Outer half of the left shin of a toy robot whose legs swing as its feet roll. The foot's gearbox and motor reach up inside it.

Datum: the ankle axis at the shin's parting plane; x outward. Positions are (y rearward, z up).

- Foot: a 7 mm peg on the ankle axis reaches inward to x 15. The foot's opening allows x 19.
- Gearbox: roof at z 3, x up to 14. The motor's housing above it fills y −14 to 10 (to 14 below z 15) and x up to 9.2, and its wires reach z 43 and go on up into the thigh's tongue. A 4.2 mm pin on the housing, at (11, 8), reaches x 16.
- Thigh: a tongue up to x 9.5, with a 5.25 mm hole at (−11.5, 58), swings on this half.
- A link, 6 mm wide about x 0, with a 4.25 mm hole at (3.5, 60), pulls with up to 34 N.
- Inner half: two 2.3 x 8 tapping screws come through it at (−11.5, 58) and (−20, 18.5), where sockets 4.6 mm across and 1 mm deep take this half's spigots. A 4 mm hole at (3.5, 60), which begins at x −3.25, takes the end of the link's pin.
- A spring, 5.5 mm across, runs forward on the parting plane from the gearbox at (−14, 29). It needs a seat that leaves it 9.4 mm long.
- 300,000 a year; drops from 0.85 m.

The shin is mostly a cover round the motor, with two pivots at its top. Injection-moulded ABS, 1.6 mm thick and drawn along x, gives both in one piece.

At 18.6 mm from the parting plane the lower end passes the foot's opening with 0.4 mm to spare. Its inside, at x 17, clears the pin on the motor's housing by 1 mm. A 7.25 mm hole takes the ankle peg, and the hem is cut higher at front and rear, over the gearbox.

A hub 4.8 mm across goes through the thigh's tongue and holds the pilot of the knee screw. The mouth for the tongue reaches x 9.75.

The link's pin is 4 mm across. A pin held at one end would bend under the link, so it runs on to x −6, into the other half. Over the 6.5 mm between its supports 34 N gives about 10 MPa. A fine core keeps it from sinking.

Ribs form the spring's pocket, with the seat at y −23.4. A second screw lower down, beside the front wall, closes the shell.

The part in FreeCAD (millimetres):

```python
"""Shin outer left. Here the ankle axis stands at y 10, z 30; the parting plane is x = 0."""

import math
import FreeCAD as App
import Part
from FreeCAD import Vector

WALL = 1.6
DRAFT = math.tan(math.radians(1))
SHUT_OFF = math.tan(math.radians(3.5))  # lean of a notch's flanks where the mould's halves shut on each other
PLAY = 0.25  # running clearance of moulded pivots
SCREW_PILOT = 1.8
BOSS_D, SPIGOT = 4.6, 1
KNEE = (-1.5, 88)
ANKLE = (10, 30)
LINK_END = (13.5, 90)
ANKLE_PEG = 7
SHIN = [(22, -15.3, 29.6, 18.6, 18.6, 5, 5.3), (36, -15.5, 30, 18.6, 18.6, 5, 5.3), (44, -15.2, 29.8, 18.6, 18.6, 6, 5.5), (53, -15, 28.2, 18, 19.5, 7.5, 6.2), (62, -16, 26, 16.3, 18.8, 7.5, 6.5),
        (71, -18.5, 22.9, 14.7, 17.5, 6, 5.5), (81, -21.3, 15.5, 13.8, 17, 4.5, 4), (86.5, -19.8, 12.5, 13, 16.6, 4, 4)]
SHIN_HEM = [(-20, 34), (-12, 33), (3, 24.6), (17, 24.6), (34, 30.5), (34, 15), (-20, 15)]
KNEE_R, KNEE_FACE, TONGUE_W = 9.5, 16, 9.5
KNEE_BLOCK = [(3, 74), (16, 74), (19, 84, 2), (19, 95.5, 1), (3, 95.5)]
SHIN_SCREW = (-10, 48.5)
LINK_W = 6
LINK_PINS = (5, 4)
SEATED = {"ankle": 280}
SPRING_D = 5.5
SPRING_Z, SPRING_ENDS = 59, (-13.4, -4)  # y of its seats in the shin and on the gearbox


def polar(centre, radius, angle):
    return centre[0] + radius * math.cos(math.radians(angle)), centre[1] + radius * math.sin(math.radians(angle))


def rect(a0, a1, b0, b1):
    return [(a0, b0), (a1, b0), (a1, b1), (a0, b1)]


def outline(corners, h, inset=0):
    """The edges through corners (a, b, rounding), drawn in by inset, at the height h."""
    flat = [Vector(c[0], c[1], 0) for c in corners]
    sense = math.copysign(1, sum(p.cross(q).z for p, q in zip(flat, flat[1:] + flat[:1])))
    normals = [Vector(0, 0, sense).cross(q - p).normalize() for p, q in zip(flat, flat[1:] + flat[:1])]
    flat = [p + (m + n) * (inset / (1 + m.dot(n))) for p, m, n in zip(flat, normals[-1:] + normals, normals)]
    spots = [Vector(h, p.x, p.y) for p in flat]
    turns = []
    for corner, before, p, after in zip(corners, spots[-1:] + spots, spots, spots[1:] + spots[:1]):
        r = corner[2] if len(corner) > 2 else 0
        ends = [p + (q - p) * min(r / (q - p).Length, 0.45) for q in (before, after)]
        turns.append([ends[0], p, ends[1]] if r else [p])
    edges = []
    for turn, following in zip(turns, turns[1:] + turns[:1]):
        if len(turn) > 1:
            curve = Part.BezierCurve()
            curve.setPoles(turn)
            edges.append(curve.toShape())
        edges.append(Part.makeLine(turn[-1], following[0]))
    return edges


def flank(a, b):
    """The face between two edges: a plane, if they lie in one."""
    if len(a.Vertexes) == 2 and isinstance(a.Curve, (Part.Line, Part.LineSegment)):
        p, q = [v.Point for v in a.Vertexes]
        s, r = [v.Point for v in b.Vertexes]
        return Part.Face(Part.makePolygon([p, q, r, s, p]))
    return Part.makeRuledSurface(a, b)


def prism(corners, *levels):
    """A solid along the x axis through levels (height, inset) of one outline."""
    rims = [outline(corners, *level) for level in levels]
    faces = [Part.Face(Part.Wire(rims[0])), Part.Face(Part.Wire(rims[-1]))]
    for low, high in zip(rims, rims[1:]):
        faces += [flank(a, b) for a, b in zip(low, high)]
    return Part.Solid(Part.Shell(faces))


def drafted(corners, start, end, inset=0, draft=DRAFT):
    """A prism that narrows from start to end."""
    return prism(corners, (start, inset), (end, inset + abs(end - start) * draft))


def turned(at, *profile, start=263):
    """A solid of revolution about the x axis through at; profile: (radius, height), closed along the axis unless it ends where it began."""
    ring = profile[:-1] if profile[0] == profile[-1] else [(0, profile[0][1]), *profile, (0, profile[-1][1])]
    seam = [Vector(h, *polar(at, r, start)) for r, h in ring]
    return Part.Face(Part.makePolygon([*seam, seam[0]])).revolve(Vector(0, *at), Vector(1, 0, 0), 360)


def post(at, d, tip, root, draft=0.6 * DRAFT):
    """A round post or hole, d across at its tip, that widens toward its root."""
    return turned(at, (d / 2, tip), (d / 2 + abs(root - tip) * draft, root))


def bore(at, d, start, end):
    return post(at, d, start, end, 0)


def blend(rows, z):
    """The sizes at z, on curves that pass through the rows and never overshoot them."""
    k = min(max(sum(r[0] <= z for r in rows) - 1, 0), len(rows) - 2)
    rate = lambda j, i: (rows[j + 1][i] - rows[j][i]) / (rows[j + 1][0] - rows[j][0])
    h, sizes = rows[k + 1][0] - rows[k][0], []
    t = (z - rows[k][0]) / h
    for i in range(1, len(rows[0])):
        pairs = [(rate(max(j - 1, 0), i), rate(min(j, len(rows) - 2), i)) for j in (k, k + 1)]
        p, q = (2 * a * b / (a + b) if a * b > 0 else 0 for a, b in pairs)
        sizes.append((1 + 2 * t) * (1 - t) ** 2 * rows[k][i] + t * (1 - t) ** 2 * h * p + t * t * (3 - 2 * t) * rows[k + 1][i] + t * t * (t - 1) * h * q)
    return sizes


def sections(rows, wall, count=20):
    """Rows (z, start, end, depth at the start, depth at the end, ...) at even steps along a body that is smaller by wall all round."""
    low, high = rows[0][0], rows[-1][0]

    def row(z):
        reach = [min(max(z + wall * math.sin(k * math.pi / 24), low), high) for k in range(-12, 13)]
        near = [(blend(rows, s), math.sqrt(max(wall ** 2 - (s - z) ** 2, 0))) for s in reach]
        sizes = [sign * min(sign * r[i] - d for r, d in near) for i, sign in enumerate((-1, 1, 1, 1))]
        return (z, *sizes, *blend(rows, min(max(z, low), high))[4:])

    fine = [row(low + wall + (high - low - 2 * wall) * k / 120) for k in range(121)]
    run = [0]
    for a, b in zip(fine, fine[1:]):
        run.append(run[-1] + math.hypot(b[0] - a[0], max(abs(v - u) for u, v in zip(a[1:5], b[1:5]))))
    result_rows = []
    for k in range(count + 1):
        s = run[-1] * k / count
        i = min(sum(r <= s for r in run), 120) - 1
        result_rows.append(row(fine[i][0] + (fine[i + 1][0] - fine[i][0]) * (s - run[i]) / (run[i + 1] - run[i])))
    return result_rows


def bevelled_section(place, past, u0, u1, w0, w1, c0, c1, crown):
    """Half of an octagon with softened corners: bevels c0 and c1, and a front and back that slope by crown."""
    v0, v1 = w0 - 0.85 * c0, w1 - 0.85 * c1
    corners = [place(*p) for p in ((u0 - past * crown, -past), (u0 + v0 * crown, v0), (u0 + c0 + v0 * crown, w0), (u1 - c1 - v1 * crown, w1), (u1 - v1 * crown, v1), (u1 + past * crown, -past))]
    poles = [corners[0]]
    for before, p, after in zip(corners, corners[1:], corners[2:]):
        poles += [p + (before - p) * min(1.6 / (before - p).Length, 0.35), p, p + (after - p) * min(1.6 / (after - p).Length, 0.35)]
    poles.append(corners[-1])
    curve = Part.BSplineCurve()
    curve.buildFromPolesMultsKnots(poles, [3] + [1] * 11 + [3], [float(k) for k in range(13)], False, 2)
    return Part.Wire([curve.toShape(), Part.makeLine(poles[-1], poles[0])])


def skin(rows, wall=0):
    """The half of a sculpted body that leaves its mould along the x axis, smaller by wall. It reaches a little past its parting, and its ends have draft."""
    low, high, wires = rows[0][0], rows[-1][0], []
    for z, *sizes in sections(rows, wall):
        tilt = DRAFT * (low + high - 2 * z) / (high - low)
        place = lambda u, v: Vector(v, u, z + tilt * v)
        wires.append(bevelled_section(place, 1 + wall / 8, *sizes))
    return Part.makeLoft(wires, True, False, False, 8)


def beyond():
    """All that lies on the other side of a half's parting."""
    return Part.makeBox(20, 200, 400, Vector(-20, -100, -100))


def screw_boss(at, d=BOSS_D):
    return post(at, d - 0.06, -3, 40)


def spigot(at):
    """The end of a pilot boss that enters the other half, with its lead-in."""
    r = BOSS_D / 2 - 0.05
    return turned(at, (r - 0.3, -SPIGOT), (r, -(SPIGOT - 0.3)), (r, 0.5))


def pilot(at, depth):
    return post(at, SCREW_PILOT - 1.1 * DRAFT * (depth - 3), depth, -2, 0.55 * DRAFT)


def seated(axis, name):
    """The middle of a hole whose pin, on the axis, bears on one side of it."""
    return polar(axis, PLAY / 2, SEATED[name])


def knee_face(face):
    """The ring groove on a knee's round boss."""
    return turned(KNEE, (4.3, face + 0.1), (4.6, face - 0.4), (5.6, face - 0.4), (5.9, face + 0.1), (4.3, face + 0.1))


def shin_body(wall=0):
    rows = [(*r[:3], r[3], r[3], r[5] - 0.55 * wall, r[6] - 0.55 * wall, 0.06) for r in SHIN]
    face, r, w = KNEE_FACE - wall, KNEE_R - wall, TONGUE_W - wall
    boss = turned(KNEE, (r + 0.1, 3), (r - 0.2, face - 1.2), (r - 1.5, face))
    hollow = prism(KNEE_BLOCK, (-0.8, wall), (w - 0.8, wall + 0.2), (w, wall + 0.9))
    return skin(rows, wall).fuse([boss, hollow])


def shin_half():
    gap, pin, pin_end, tie_w = TONGUE_W + PLAY, LINK_PINS[1], -LINK_W / 2 - 3, 1.8
    bosses = [screw_boss(SHIN_SCREW), drafted(rect(-18, SHIN_SCREW[0], SHIN_SCREW[1] - tie_w / 2, SHIN_SCREW[1] + tie_w / 2), 25, 1.5, draft=0.6 * DRAFT)]
    seat, clear = SPRING_ENDS[0], SPRING_D / 2 + 0.2
    rib = lambda z0, z1, y, end: drafted(rect(-20, y, SPRING_Z + z0, SPRING_Z + z1), 25, end, -0.2, DRAFT / 2)
    bosses += [rib(-clear - 0.5, clear + 0.5, seat, -1), rib(-0.55, 0.55, seat + 1.8, clear), *(rib(s * clear, s * (clear + 1.1), seat + 1.8, -1) for s in (1, -1))]  # the spring's pocket
    half = shin_body().cut(shin_body(WALL).cut(bosses))
    half = half.cut([beyond(), drafted(SHIN_HEM, 25, -1), drafted(rect(-17.5, 6.2, 83, 100), -1, gap, -0.55, SHUT_OFF),
                     drafted(rect(5, 17.2, 92, 100), -1, LINK_W / 2 + 0.4, -0.2, SHUT_OFF)])  # hem, mouth for the thigh's tongue, slot for the link
    half = half.fuse([post(KNEE, BOSS_D + 0.2, 0, KNEE_FACE - 1), post(LINK_END, 6.2, LINK_W / 2 + PLAY, TONGUE_W - 1)])
    half = half.fuse([spigot(KNEE), spigot(SHIN_SCREW), turned(LINK_END, (pin / 2 - 0.4, pin_end), (pin / 2 - 0.08, pin_end + 0.4), (pin / 2, 4))])
    half = half.cut([pilot(KNEE, 14), pilot(SHIN_SCREW, 13), post(LINK_END, 1.6, TONGUE_W - WALL, pin_end - 1)])
    half = half.cut([bore(seated(ANKLE, "ankle"), ANKLE_PEG + PLAY, 10, 25), knee_face(KNEE_FACE)])
    return half.removeSplitter()


result = shin_half()
Part.show(result)
```
